Behind a glove box's 10 mm front panel, a ring must spread the pull of seven M4 screws that hold an arm port, and guide the port's plug home. All ovals are half circles below one centre and rise 26 mm higher above it: the port's spigot has 102 mm lower radius, and the screws lie on a 113 mm one, at eighths of its length from the bottom, where a 9 mm hose elbow takes the eighth place. The plug, an 8 mm plate of 103 mm radius with a key 24 mm wide reaching 143 mm above the centre, seats with its front 12 mm behind the panel; it may arrive 7° askew and must resist 1.5 N m. Yearly need: 300, for warm, humid gas.

Clamping needs only a flat ring, but the plug needs a guide that stands out from it. Casting in polyurethane gives both in one piece.

The flange is 5 mm thick. Its bore clears the spigot by 0.5 mm all round, and it has seven 4.8 mm screw holes and a 10 mm hole for the elbow.

At the top, two prongs reach 40 mm into the chamber and form a fork. Its mouth is 57 mm wide, so the 24 mm key may be 16.5 mm off centre. At 137 mm from the centre that is 7°. The last 12 mm before the flange is straight and 25 mm wide, and holds the seated key with 0.5 mm at each side.

The bar's 1.5 N m puts only 1500 / 137 = 11 N on a prong, which is 23 mm wide at its root. The prongs thin towards their tips and their inner faces flare, which centres the plug's edge and lets the casting leave its mould.

CAD program (OpenSCAD, mm):

```openscad
// Backing ring. Its face at z = BACKING_T lies on the back of the panel, and the fork points to -z, into the chamber.
// SPIGOT_N and PLUG_N are heights from the panel's front.

$fn = 240;

THICK = 10;
SPONGE = 6;
FLANGE_R = 123;
SPIGOT_R = 102;
SPIGOT_N = -16;
EGG = 45;
BOLT_R = 113;
BOLT_HOLE = 4.8;
BACKING_T = 5;
PLUG_R = 103;
PLUG_N = SPIGOT_N - SPONGE;
FORK_HALF = 12.5;
FORK_FLARE = 16;
FORK_H = [12, 40];
eps = 0.01;

// Points of an arc, without its last one.
function arc(centre, r, from, to) =
    let (n = round((to - from) * $fn / 360))
    [for (i = [0 : n - 1])
        let (a = from + (to - from) * i / n)
        centre + r * [cos(a), sin(a)]];

// Radius of the arc at the top of the oval.
function top_r(r, rise = EGG) = r + rise - rise * sqrt(2);

// The point at a fraction t of the oval's length, counterclockwise from its bottom.
function egg_point(r, t, rise = EGG) =
    let (
        low = 90 * r,
        side = 45 * (r + rise),
        top = 45 * top_r(r, rise),
        s = 2 * t * (low + side + top)
    )
    t > 0.5 ? let (p = egg_point(r, 1 - t, rise)) [-p[0], p[1]]
    : s <= low ? r * [sin(s / r), -cos(s / r)]
    : s <= low + side ?
        let (a = (s - low) / (r + rise))
        [-rise, 0] + (r + rise) * [cos(a), sin(a)]
    : let (a = 45 + (s - low - side) / top_r(r, rise))
        [0, rise] + top_r(r, rise) * [cos(a), sin(a)];

SUCTION = egg_point(BOLT_R, 0);
RING_SCREWS = [for (k = [1 : 7]) egg_point(BOLT_R, k / 8)];

module holes(d, points = [[0, 0]]) {
    for (p = points)
        translate([p[0], p[1], -1])
            cylinder(d = d, h = BACKING_T + 2);
}

// The oval of the ports: a half circle below, and three tangent arcs above.
module egg(r, rise = EGG) {
    polygon(concat(
        arc([0, 0], r, 180, 360),
        arc([-rise, 0], r + rise, 0, 45),
        arc([0, rise], top_r(r, rise), 45, 135),
        arc([rise, 0], r + rise, 135, 180)
    ));
}

module oval(r, w) {
    translate([0, 0, w[0]])
        linear_extrude(w[1] - w[0])
            egg(r);
}

module fork() {
    straight = FORK_H[0];
    high = FORK_H[1];
    translate([0, 2 * FLANGE_R, 0])
        rotate([90, 0, 0])
            linear_extrude(2 * FLANGE_R)
                for (side = [0, 1])
                    mirror([side, 0])
                        polygon([
                            [FORK_HALF, eps],
                            [FORK_HALF, -straight],
                            [FORK_HALF + FORK_FLARE, -high],
                            [FORK_HALF + FORK_FLARE + 4, -high],
                            [FORK_HALF + FORK_FLARE + 7, 0],
                            [FORK_HALF + FORK_FLARE + 7, eps]
                        ]);
}

// Room for the plug, flared towards the tips of the fork.
module plug_room() {
    high = FORK_H[1];
    flare = PLUG_N + THICK + BACKING_T;
    oval(PLUG_R + 1, [flare - eps, 1]);
    hull() {
        oval(PLUG_R + 1, [flare, flare + eps]);
        oval(PLUG_R + 10, [-high - eps, -high]);
    }
}

difference() {
    union() {
        difference() {
            intersection() {
                fork();
                oval(FLANGE_R, [-FORK_H[1] - 1, 1]);
            }
            plug_room();
        }
        difference() {
            oval(FLANGE_R, [0, BACKING_T]);
            oval(SPIGOT_R + 0.5, [-1, BACKING_T + 1]);
        }
    }
    holes(BOLT_HOLE, RING_SCREWS);
    holes(10, [SUCTION]);
}
```
